Rain must stay out of a robot's electronics, which are reached through an opening of 124 x 254 mm in its flat deck, its corners rounded to a radius of 5 mm. The hatch over it measures 148 x 280 mm, with corners of 7 mm radius. Ten M4 screws hold it: eight in two rows 68 mm to each side of the middle, at 40 and 120 mm either way along the row, and two on the long centreline, 133.5 mm from the middle. Their holes are tapped right through the deck, and the screws go in with a thread locker that seals. A steel ring round each screw, 8 mm across and 1 mm thick, keeps the hatch 1 mm above the deck. Design the seal between them. The hatch is opened often for service, and 40 seals a year are wanted.

The rings fix the gap at 1 mm, so the seal only has to be thicker by the right amount. Closed-cell foam of 1.5 mm is squeezed by a third, which closes small unevenness and lets it recover when the hatch is opened.

It is one frame, cut by laser from sheet, so there are no joints at the corners and no cutting die to pay for. Outside it follows the hatch, inside the deck's opening. That makes it 12 mm wide along the long sides and 13 at the ends.

Ten holes of 8 mm hold the steel rings, which therefore stay in place while the hatch is off. Each hole lies in the middle of the frame and leaves at least 2 mm of foam on both sides, so an unbroken strip runs inside the screws. It cannot stop rain that follows a thread down through the deck. The thread locker does that, and has to be put on afresh each time the hatch is closed.

The model, in OpenSCAD:

```openscad
// Service gasket.

$fn = 96;

SHIM_D = 8;
GASKET_T = 1.5;
SERVICE_SIZE = [148, 280];
SERVICE_OPENING = [124, 254];
SERVICE_SCREWS = concat(corners(68, 40), corners(68, 120), [[0, -133.5], [0, 133.5]]);

eps = 0.01;

// The four points dx and dy to each side of a centre.
function corners(dx, dy, x = 0, y = 0) =
    [for (s = [[1, 1], [-1, 1], [-1, -1], [1, -1]]) [x + s[0] * dx, y + s[1] * dy]];

// A centred rectangle with round corners.
module oblong(size, radius) {
    offset(r = radius)
        square([size[0] - 2 * radius, size[1] - 2 * radius], center = true);
}

module circles(d, points) {
    for (p = points)
        translate(p)
            circle(d = d);
}

difference() {
    linear_extrude(height = GASKET_T)
        oblong(SERVICE_SIZE, 7);

    translate([0, 0, -eps])
        linear_extrude(height = GASKET_T + 2 * eps) {
            oblong(SERVICE_OPENING, 5);
            circles(SHIM_D, SERVICE_SCREWS);
        }
}
```
